Design a brace that keeps a robot's two lifting posts from racking along the line when a drone pulls off plumb. The posts are 15 mm square tubes, 176 mm apart between centres, and the brace lies on their flat left faces. M4 bolts pass both posts at a lower level and again 214 mm higher; at the upper level only the front post's bolt is free for it. The pull comes to about 93 N along the line near the upper bolts, either way. On the right face, plain strips already join the posts at both levels. Mass counts, since the drone carries it, and the brace stands in wind, rain and ice. One robot uses one, so 120 are made a year.

A lower tie and a diagonal would both need the rear post's lower bolt. Cutting them as one piece saves a joint there and a second thickness under the nut. The piece is flat, so it is laser cut from 2 mm 6061.

The lower strip is 191 × 20 mm, flush with the posts' outer faces. The diagonal is 12 mm wide and runs 277 mm up to the front post's upper bolt. When 93 N stretches it, it carries 93 × 277 / 176 = 146 N. Beside its 4.5 mm hole there are 7.5 × 2 = 15 mm² left, so the stress is 10 MPa.

Pushed the other way, so thin a strip can bow. With ends free to tilt it holds only π² × 69,000 × 8 / 277² = 71 N of the 146 N; the bolts clamp it flat and raise that, but I don't count on it. The posts then take the load in bending from their feet, and the cross strips, which turn on one bolt at each end, only share it between them. The hooks stand about 300 mm above the feet, so each post sees 93 / 2 × 300 = 14,000 N mm. Its 15 × 1.5 mm section has 332 mm³, which makes 42 MPa, and 6063-T6 bears that easily. I accept that, because a diagonal stiff enough to push would add weight high on the mast.

CAD program (build123d, mm):

```python
"""Mast brace. The lower strip and the diagonal of the left side, in one."""

from build123d import *

CLEAR = {3: 3.4, 4: 4.5, 5: 5.5}
TUBE = 15
MAST_Y = 88
STRIP_H, STRIP_W, STRIP_T = (160, 374), 20, 2


def rounds(centres, d):
    """Round holes in the open sketch."""
    with Locations(*centres):
        Circle(d / 2, mode=Mode.SUBTRACT)


rise = STRIP_H[1] - STRIP_H[0]
with BuildPart() as brace:
    with BuildSketch():
        RectangleRounded(2 * MAST_Y + TUBE, STRIP_W, 2)
        SlotCenterPoint((0, rise / 2), (-MAST_Y, rise), 12)
        fillet(vertices().sort_by_distance((MAST_Y - 16, STRIP_W / 2, 0))[0], 2)
        rounds([(-MAST_Y, 0), (MAST_Y, 0), (-MAST_Y, rise)], CLEAR[4])
    extrude(amount=STRIP_T)

result = brace.part
```
